A hand key turns this spindle to draw two nuts together inside a clamping plate. Distances run along its axis from midway between the nuts, positive toward the key. The front nut is M12 × 1.5 left-hand, the rear one M10 × 1.5 right-hand; both are 14 mm long, and their backs move from ±40.5 to ±36. Both nuts go on from the tail. A front wall from 49.5 to 54 has a 12.2 mm bore with an 11.5 × 1.5 O-ring, and the space behind it is 17 mm wide. A stop stands at −40.5. Between the nuts, jaws come within 5.5 mm of the axis. The spindle must float about 0.5 mm each way and, in mid-float, stay inside the wall's outer face. An 8 mm hex key applies up to 45 Nm, which gives 24.0 kN of tension. It runs in grease, and 1,000 are needed yearly.

Tension and torque together call for a tough, hardened steel: 42CrMo4, with the head and both threads turned in one chucking so that they share an axis. The weakest section in tension is the M10 core, 8.16 mm across: 24.0 kN / 52.3 mm² = 459 MPa.

The middle is 10 mm in diameter. It clears the jaws by 0.5 mm and lets the front nut, with its 10.4 mm core, pass over. A 15 mm head behind the wall keeps the spindle in, with 0.5 to 0.6 mm of float at each end.

The nose is 12 mm to suit the O-ring, which leaves only 1.4 mm of wall at the hexagon's corners. I therefore make the socket 9 mm deep, so that its inner 4 mm lies within the head. The hexagon's corners are rounded to 0.6 mm, and the drilled hole goes 1.5 mm deeper to take the broach's chips.

The model, in OpenSCAD:

```openscad
// Spindle.

$fn = 96;

PLAY = 0.1;  // of the key in its socket, across flats
EDGE = 0.3;  // from the wall's outer face in to the spindle's end
FLATS = 108;
LEAD_IN = 0.5;
// for an ISO 2936 key of 8
KEY_AF = 8;
SOCKET_D = 12;
SOCKET_SINK_D = 9.4;
KEY_DEPTH = 9;
KEY_CORNER_R = 0.6;
CHIP_ROOM = 1.5;
DRILL_POINT = 1.5;
FRONT_THREAD_D = 12;
REAR_THREAD_D = 10;
PITCH = 1.5;
FRONT_THREAD_START = 24.5;
HEAD_D = 15;
// the spindle floats this far each way; the wall keeps its head in
FLOAT = 0.6;
FRONT_WALL = 4.5;
SOCKET_AF = KEY_AF + PLAY;
SOCKET_END = FLATS / 2 - EDGE;
WEDGE_L = 14;
NOSE_Y = 26.5;
WEDGE_END = NOSE_Y + WEDGE_L;
HEAD_START = WEDGE_END + FLOAT;
TAIL_END = WEDGE_END - FLOAT;
ROOT_R = 0.5;
eps = 0.01;

// [radius, z] from the tail to the socket
function spindle_outline() =
    let (
        neck = REAR_THREAD_D / 2,
        crest = FRONT_THREAD_D / 2,
        head = HEAD_D / 2,
        nose = SOCKET_D / 2,
        step = crest - neck,
        relief = HEAD_START - 2 * PITCH,
        shoulder = FLATS / 2 - FRONT_WALL - FLOAT
    )
    [
        [neck - step, -TAIL_END],
        [neck, step - TAIL_END],
        [neck, FRONT_THREAD_START],
        [crest, FRONT_THREAD_START + step],
        [crest, relief - step],
        [neck, relief],
        // root fillet under the head
        for (a = [180:-7.5:90])
            [neck + ROOT_R * (1 + cos(a)), HEAD_START - ROOT_R * (1 - sin(a))],
        [head, HEAD_START],
        [head, shoulder - head + nose],
        [nose, shoulder],
        [nose, SOCKET_END - 2 * LEAD_IN],
        [nose - LEAD_IN, SOCKET_END]
    ];

module body() {
    floor_z = SOCKET_END - KEY_DEPTH - CHIP_ROOM;
    rotate_extrude()
        polygon(concat(
            [[0, -TAIL_END]],
            spindle_outline(),
            [[KEY_AF / 2, SOCKET_END], [KEY_AF / 2, floor_z], [0, floor_z - DRILL_POINT]]
        ));
}

module countersink() {
    sink_r = SOCKET_SINK_D / 2;
    translate([0, 0, SOCKET_END - sink_r])
        cylinder(h = sink_r + eps, r1 = 0, r2 = sink_r + eps);
}

module socket() {
    translate([0, 0, SOCKET_END - KEY_DEPTH])
        linear_extrude(KEY_DEPTH + eps)
            offset(r = KEY_CORNER_R)
                offset(delta = -KEY_CORNER_R)
                    circle(r = SOCKET_AF / 2 / cos(30), $fn = 6);
}

// Origin midway between the nuts, socket toward +z
module spindle() {
    difference() {
        body();
        countersink();
        socket();
    }
}

spindle();
```
